Inside each 20 mm thick fin of a cargo drone, one skeleton must hold everything while two 1 mm skins close over it. Positions are forward of the foot's datum and above the ground. A 12 mm spar tube rises from (13, 34) to (-80.5, 331) and carries a lift rotor of 57 N at its top, centred at -78. The boom's 24 mm tube comes in level at height 229 and ends at 62, with a 4 mm cross pin at 96. The rudder, 207 mm long, turns on a 2 mm wire from (-33, 107), leaning back 23.4 degrees. A servo of 36 x 15 x 30 mm sits ahead of the rudder under a screwed cover. Three 3.5 mm leads run in over the boom's tube to the rotor's motor, and one of 3 mm to the servo. A rubber foot with a 12 mm socket, centred at 11, bears 60 N standing. Rain gets in from the top. Make 120 a year.

So many directions meet here that separate ribs would each need a jig. I print the skeleton in one piece from PA12 powder, about 233 x 295 mm, and let the fin's inner shape trim the ribs and webs, less a 0.15 mm bond line. Both skins then glue to the lattice everywhere but at the servo's cover, where it stands back on both sides, so that one frame serves left and right.

- **Spar sleeve:** a 16 mm bar with a 12.2 mm bore, along nearly the whole spar. It hands rotor and foot loads to the skins and to a 7 mm rib at height 222, which bridge the 110 mm from the spar to the end of the boom's tube.
- **Boom socket:** it takes the tube from 62 to 108, with the pin through it. The rotor's moment about the pin is 57 x 174 = 9.9 N·m.
- **Rudder:** blocks at both ends hold the wire, and a 3.5 mm web closes the bay ahead of it.
- **Servo:** two 10 mm bosses take threaded inserts for the cover's screws.
- **Foot:** a 12 mm plug stands out of the sole.
- **Water:** a 4 mm way ahead of the spar leads down to a 3 mm outlet through the sole, behind the foot. Behind the spar, the topmost small rib, the web and the sleeve form a cup that would hold over 10 ml of rain. A 3 mm hole through the web just above that rib, at (-90, 261), lets the water out into the rudder's bay.

CAD program (CadQuery, mm):

```python
"""Fin frame. Spar sleeve, ribs, hinge blocks, bosses for the servo's cover and the socket for the boom's tube."""

import math
import cadquery as cq

LEFT, RIGHT = 1, -1
SIDES = (LEFT, RIGHT)
GLUE = 0.15
BOOM_Z = 237
BOOM_X = 110  # the fin's tail cone ends and the fairing begins
FIN_FOOT_Z = 26
FIN_TOP_Z = 320
FIN_TAIL_X, FIN_RAKE = -24, 23.4  # trailing edge at the foot, and its lean
FIN_ROWS = [(24, 36), (50, 47), (78, 66), (115, 98), (146, 141), (174, 195), (196, 257), (213, 322)]
PYLON_ROWS = [(BOOM_Z, -24), (FIN_TOP_Z, -54)]
FIN_HALF = 10
FIN_WALL = 1
FIN_SOLE_Z = 38
CONE_ROWS = [(-74, 233, 241, 4, 2), (-40, 226, 248, 12, 2), (10, 219, 255, 19, 2.2), (60, 214.5, 259.5, 23, 2.4), (124, 211.7, 262.5, 27, 2.5)]
REAR_TUBE_Z = 229
SMALL_TUBE_D = 12
BOOM_TUBE_D = 24
REAR_TUBE_X = (62, 603)
FIN_SPAR = ((13, 0, 34), (-80.5, 0, 331))
FIN_PIN_X, FOOT_X, FOOT_SOCKET = 96, 11, 10
DRAIN_D, DRAIN_AHEAD, DRAIN_Z, OUTLET_D, OUTLET_X = 4, 11, (29, 150), 3, -8  # rain runs down ahead of the fin's spar, back through the sole and out behind the foot
WEB_OUTLET_AT = 164  # up the rudder's hinge: rain behind the spar leaves through the web, just above the topmost small rib
END_GAP = 0.8
RUDDER_Z, RUDDER_LONG, RUDDER_CHORD, RUDDER_NOSE, RUDDER_HORN_AT, RUDDER_WIRE = 107, 207, 24, 6, 108, 2
RUDDER_LINK = 118
RUDDER_LINK_DROP = 51
SERVO_DEEP = 30
SERVO_SCREWS = (-31.5, 11.5)
ARM_AT = 4
SERVO_WINDOW = [(-47, -33), (27, -33), (27, -8), (10, 8), (-47, 8)]  # in the servo's XZ
SERVO_SEAT, SERVO_COVER_SCREWS = 6.2, ((-41, -14), (21, -14))


def section(x, y0, y1, z0, z1, n, slope):
    """The outline across X at x: y0 to y1 wide at z = 0, z0 to z1 high, of fullness n. Both halves lean in by slope, the draft."""
    y, half, edges = (y0 + y1) / 2, (y1 - y0) / 2, []
    for high in (z1, z0):
        lean = min(slope * abs(high), 0.6 * half)
        turns = [k * math.pi / 200 for k in range(201)]
        rise = [abs(math.sin(t)) ** (2 / n) if 0 < k < 200 else 0 for k, t in enumerate(turns)]
        fine = [(x, y + (half - lean * r) * math.copysign(abs(math.cos(t)) ** (2 / n), math.cos(t)), high * r) for t, r in zip(turns, rise)]
        points, step = spaced(fine, 12)
        ways = [cq.Vector(0, -lean, way * high).normalized() * step for way in (1, -1)]
        edges.append(cq.Edge.makeSpline(points, tangents=ways, parameters=list(range(13)), scale=False))
    return cq.Wire.assembleEdges(edges)


def last_at(places, s):
    """The index of the last of the rising places that is not beyond s."""
    return sum(p <= s for p in places) - 1


def spaced(fine, count):
    """Points at even steps along a fine polyline, and the step."""
    run = [0]
    for a, b in zip(fine, fine[1:]):
        run.append(run[-1] + math.dist(a, b))
    spots = [(last_at(run, s), s) for s in (run[-1] * k / count for k in range(1, count))]
    inner = [[p + (q - p) * (s - run[i]) / (run[i + 1] - run[i]) for p, q in zip(fine[i], fine[i + 1])] for i, s in spots]
    return [cq.Vector(*p) for p in (fine[0], *inner, fine[-1])], run[-1] / count


def flowing(rows, places, s):
    """The row at s, on curves that pass through the rows at their places and never overshoot them."""
    rates = [[(v - u) / (q - p) for u, v in zip(a, b)] for a, b, p, q in zip(rows, rows[1:], places, places[1:])]
    slopes = [rates[0], *([2 * p * q / (p + q) if p * q > 0 else 0 for p, q in zip(a, b)] for a, b in zip(rates, rates[1:])), rates[-1]]
    k = min(max(last_at(places, s), 0), len(rows) - 2)
    h = places[k + 1] - places[k]
    t = (s - places[k]) / h
    return [(1 + 2 * t) * (1 - t) ** 2 * a + t * (1 - t) ** 2 * h * p + t * t * (3 - 2 * t) * b + t * t * (t - 1) * h * q
            for a, b, p, q in zip(rows[k], rows[k + 1], slopes[k], slopes[k + 1])]


def row_at(rows, x):
    return flowing(rows, [r[0] for r in rows], x)


def walled(rows, x, wall):
    """The row (x, y0, y1, z0, z1, n) at x, drawn in by a wall that is measured square to the surface."""
    r, a, b = row_at(rows, x), row_at(rows, x - 1), row_at(rows, x + 1)
    return [x, *(r[i] + wall * math.hypot(1, (b[i] - a[i]) / 2) * (1 if i % 2 else -1) for i in range(1, 5)), r[5]]


def body(rows, at, wall, step, span, draft=1.5):
    """A smooth solid along X through rows (x, y0, y1, z0, z1, n), parted at z = 0 of the plane at.
    wall: the room inside; span: only that length."""
    x0, x1 = span
    count = max(round((x1 - x0) / step), 4)
    laid = [walled(rows, x0 + (x1 - x0) * k / count, wall) for k in range(count + 1)]
    return cq.Solid.makeLoft([section(*r, math.tan(math.radians(draft))).moved(cq.Location(at)) for r in laid])


def upright(rows):
    """Rows (x, bottom, top, half width, n) for a body that is parted down its middle."""
    return [(x, low, high, -half, half, n) for x, low, high, half, n in rows]


def block(x0, x1, y0, y1, z0, z1):
    return cq.Solid.makeBox(abs(x1 - x0), abs(y1 - y0), abs(z1 - z0), cq.Vector(min(x0, x1), min(y0, y1), min(z0, z1)))


def rod(d, a, b):
    a, b = cq.Vector(*a), cq.Vector(*b)
    return cq.Solid.makeCylinder(d / 2, (b - a).Length, a, b - a)


def fin_tail(z):
    return FIN_TAIL_X - (z - FIN_FOOT_Z) * math.tan(math.radians(FIN_RAKE)) + max(0, 56 - z) ** 2 / 110


def bezier(*points):
    return cq.Edge.makeBezier([cq.Vector(*p) for p in points])


def fin_section(z, nose, wall, lean):
    """A fin section at height z: a wedge from the trailing edge to the crest, and an elliptic nose. lean: the leading edge's slope."""
    tail = fin_tail(z)
    crest = tail + row_at([(20, 27), (60, 42), (110, 52), (BOOM_Z, 60), (320, 58)], z)[1]
    half, edge = FIN_HALF - wall - max(0, 60 - z) / 30, FIN_WALL + 0.4 - wall
    tail, nose = tail + wall * 1.1, nose - 1.1 * wall * math.hypot(1, lean)
    slim = wall * min(lean, 1) ** 2  # keeps the wall even where the edge is swept
    edges = [cq.Edge.makeLine(cq.Vector(tail, -edge, z), cq.Vector(tail, edge, z))]
    for way in (1, -1):
        edges.append(bezier((tail, way * edge, z), (tail + (crest - tail) * 0.72, way * half, z), (crest, way * half, z)))
        edges.append(bezier((crest, way * half, z), (crest + (nose - crest) * 0.55, way * (half + slim / 4), z), (nose, way * (half * 0.55 - 0.9 * slim), z), (nose, 0, z)))
    return cq.Wire.assembleEdges(edges)


def fin_blade(wall):
    """The fin from its foot to the middle of the tail cone; the strake's leading edge runs out under the boom."""
    rows = [*FIN_ROWS, (BOOM_Z, 420)]
    low = rows[0][0] - 3 * bool(wall)
    heights = [low + (BOOM_Z - low) * k / 14 for k in range(15)]
    return cq.Solid.makeLoft([fin_section(z, row_at(rows, z)[1], wall, row_at(rows, z + 0.5)[1] - row_at(rows, z - 0.5)[1]) for z in heights])


def pylon(wall, top):
    return cq.Solid.makeLoft([fin_section(z, row_at(PYLON_ROWS, z)[1], wall, 0.4) for z in (BOOM_Z, top)], True)


def fin(wall):
    """Blade, pylon and the boom's tail cone as one body, or with wall the room inside them."""
    cone = body(upright(CONE_ROWS), cq.Plane.named("XZ"), 0.9 * wall, step=20, span=(CONE_ROWS[0][0] + 6 * wall, CONE_ROWS[-1][0] + 2 * wall))
    return cq.Workplane(obj=fin_blade(wall)).union(pylon(wall, FIN_TOP_Z + 4 + 4 * wall)).union(cone)


def point(place, x=0.0, y=0.0, z=0.0):
    return (place * cq.Location((x, y, z))).toTuple()[0]


def prism(outline, y0, y1):
    """A solid from y0 to y1 with an outline of (x, z) points."""
    return cq.Workplane("XZ", origin=(0, y1, 0)).polyline(outline).close().extrude(y1 - y0).val()


def bar(a, b, wide, half=40):
    """A flat bar between two (x, z) points, right across y."""
    a, b = cq.Vector(*a), cq.Vector(*b)
    n = cq.Vector(a.y - b.y, b.x - a.x, 0).normalized() * (wide / 2)
    return prism([(p.x, p.y) for p in (a + n, b + n, b - n, a - n)], -half, half)


def spar_x(z):
    (x0, _, z0), (x1, _, z1) = FIN_SPAR
    return x0 + (x1 - x0) * (z - z0) / (z1 - z0)


RUDDER_AT = cq.Location((fin_tail(RUDDER_Z) + RUDDER_CHORD / math.cos(math.radians(FIN_RAKE)), 0, RUDDER_Z), (0, 1, 0), -FIN_RAKE)
RUDDER_SERVO = RUDDER_AT * cq.Location((RUDDER_LINK, 0, RUDDER_HORN_AT - ARM_AT - RUDDER_LINK_DROP))


def along_y(d, x, z, y0, y1):
    return rod(d, (x, y0, z), (x, y1, z))


def servo_bay(at, grow, y0, y1):
    """The opening for a servo's cover, from y0 to y1 in the servo's frame."""
    bay = (
        cq.Workplane("XZ", origin=(0, y1, 0))
        .polyline(SERVO_WINDOW).close()
        .offset2D(grow, "intersection")
        .extrude(y1 - y0)
        .edges("|Y").fillet(4 + grow)
    )
    return bay.val().moved(at)


def flat_points(place, outline):
    return [(p[0], p[2]) for p in (point(place, x, 0, z) for x, z in outline)]


RUDDER_EDGE = RUDDER_NOSE + 1


def in_rudder(x0, x1, z0, z1):
    return prism(flat_points(RUDDER_AT, [(x0, z0), (x1, z0), (x1, z1), (x0, z1)]), -40, 40)


seat = flat_points(RUDDER_SERVO, [(x, SERVO_COVER_SCREWS[0][1]) for x in (-70, 40)])
bosses = flat_points(RUDDER_SERVO, SERVO_COVER_SCREWS)
drain = [(spar_x(z) + DRAIN_AHEAD, 0, z) for z in DRAIN_Z]
members = [bar((spar_x(30), 30), (spar_x(303), 303), 16), block(OUTLET_X, 60, -40, 40, FIN_FOOT_Z + 0.2, FIN_SOLE_Z), block(-30, 68, -40, 40, 99, 101.5),
           in_rudder(RUDDER_EDGE, RUDDER_EDGE + 3.5, -7, RUDDER_LONG + 7), in_rudder(-8, 24, -7, -END_GAP), in_rudder(-8, 20, RUDDER_LONG + END_GAP, RUDDER_LONG + 7),
           bar(*seat, 6), *(along_y(10, x, z, -40, 40) for x, z in bosses), bar((spar_x(222), 222), (REAR_TUBE_X[0], 222), 7), bar((spar_x(128), 128), seat[0], 4), bar(seat[1], (FIN_PIN_X, 216), 5),
           block(REAR_TUBE_X[0] - 4, REAR_TUBE_X[0] + 3, -40, 40, 214, 270), block(FIN_PIN_X - 6, FIN_PIN_X + 8, -40, 40, 208, 270)]
members += [in_rudder(RUDDER_EDGE, RUDDER_EDGE + 8 + z / 10, z, z + 3) for z in (10, 60, 110, 160)]

boom_socket = rod(BOOM_TUBE_D + 3.6, (REAR_TUBE_X[0] + 16, 0, REAR_TUBE_Z), (BOOM_X - 2, 0, REAR_TUBE_Z))
lattice = (
    cq.Workplane().newObject(members).combine()
    .intersect(fin(FIN_WALL + GLUE))
    .union(cq.Workplane(obj=boom_socket).intersect(block(0, 200, -20, 20, REAR_TUBE_Z - 6, 260)))
    .union(block(REAR_TUBE_X[0], FIN_PIN_X, -5, 5, 209, 222))
    .union(block(REAR_TUBE_X[0], FIN_PIN_X, -3, 3, REAR_TUBE_Z + 8, REAR_TUBE_Z + 15))
    .union(rod(SMALL_TUBE_D, (FOOT_X, 0, FIN_FOOT_Z - FOOT_SOCKET), (FOOT_X, 0, FIN_FOOT_Z + 2)))
    .cut(rod(SMALL_TUBE_D + 0.2, *FIN_SPAR))
    .cut(rod(BOOM_TUBE_D + 0.2, (REAR_TUBE_X[0], 0, REAR_TUBE_Z), (130, 0, REAR_TUBE_Z)))
    .cut(rod(RUDDER_WIRE + 0.1, point(RUDDER_AT, z=-10), point(RUDDER_AT, z=RUDDER_LONG + 10)))
    .cut(along_y(4.15, FIN_PIN_X, REAR_TUBE_Z, -40, 40))
    # cable ways
    .cut(block(50, 115, -13, 13, REAR_TUBE_Z + 15.5, REAR_TUBE_Z + 25))
    .cut(rod(7, (22, 0, 210), (32, 0, 232)))
    .cut(rod(DRAIN_D, *drain))
    .cut(rod(OUTLET_D, drain[0], (OUTLET_X - 1, 0, DRAIN_Z[0])))
    .cut(rod(OUTLET_D, point(RUDDER_AT, RUDDER_EDGE + 5, z=WEB_OUTLET_AT), point(RUDDER_AT, RUDDER_EDGE - 1, z=WEB_OUTLET_AT)))
    .cut(block(SERVO_SCREWS[0] - 4, SERVO_SCREWS[1] + 4, -20, 20, -SERVO_DEEP - 1, 0).moved(RUDDER_SERVO))
)
for s in SIDES:
    lattice = lattice.cut(servo_bay(RUDDER_SERVO, 0.3, s * SERVO_SEAT, s * 20))
for x, z in bosses:
    lattice = lattice.cut(along_y(4, x, z, -40, 40))

result = lattice
```
